In a safety clutch, this ring passes up to 9 kN from a shim to the inner edge of a disc spring pack, on a circle of 88 mm diameter. The shim measures 90 x 110 mm, is 0.5 to 2 mm thick and must be centred by the ring; the pack's contact circle lies 3.2 mm below the shim's underside, and the ring slides on an 85 mm hub. The springs tilt through flat in a trip, until they rise outward by 2.9 mm over 17 mm, and must touch nothing but that circle; the room is greased and closed, and 400 rings are needed a year.

The contact must stay on one circle while the springs tilt, or their lever and force would change. The ring therefore touches them with a ridge only 0.2 mm wide, ending at 88 mm diameter. Inside it the face backs off by 0.2 mm, and outside it steps up by 1.5 mm. At the ring's 98 mm rim a fully tilted spring rises 0.85 mm, so it stays clear.

A narrow ridge under 9 kN wears if it is soft. I turn the ring from 42CrMo4 tube, nitride it and grind the ridge.

The 85.2 mm bore slides on the hub. On top, an 89.8 mm pilot centres the shim. It is 0.4 mm high, lower than the thinnest shim, so the load always goes through the shim.

The part in CadQuery (millimetres):

```python
"""Ridge ring, in its place in the clutch: z is measured from the hub's output end, and the shim's underside lies at z = 68."""

import cadquery as cq

SPRING_N = 6
SPRING_T = 1.25
SPRING_Z = 57
RIDGE_D = 88
SPRING_RISE = 0.3
SPRING_TOP = SPRING_Z + SPRING_N * SPRING_T + SPRING_RISE
LAND = 0.2
BACK_OFF = 0.2
RIDGE_ID, RIDGE_OD, RIDGE_ROOT_D, RIDGE_ROOT_Z, SHIM_Z = 85.2, 98, 91, 66.3, 68
SHIM_ID = 90
SHIM_PILOT_D, SHIM_PILOT_TOP = SHIM_ID - 0.2, SHIM_Z + 0.4


def turned(*section):
    """A body of revolution from its half section, given as (diameter, z)."""
    return (
        cq.Workplane("XZ")
        .polyline([(d / 2, z) for d, z in section])
        .close()
        .revolve(360, (0, 0), (0, 1))
    )


result = turned(
    (RIDGE_ID, SPRING_TOP + BACK_OFF),
    (RIDGE_D - 2 * LAND, SPRING_TOP),
    (RIDGE_D, SPRING_TOP),
    (RIDGE_ROOT_D, RIDGE_ROOT_Z),
    (RIDGE_OD, RIDGE_ROOT_Z),
    (RIDGE_OD, SHIM_Z),
    (SHIM_PILOT_D, SHIM_Z),
    (SHIM_PILOT_D, SHIM_PILOT_TOP),
    (RIDGE_ID, SHIM_PILOT_TOP),
)
```
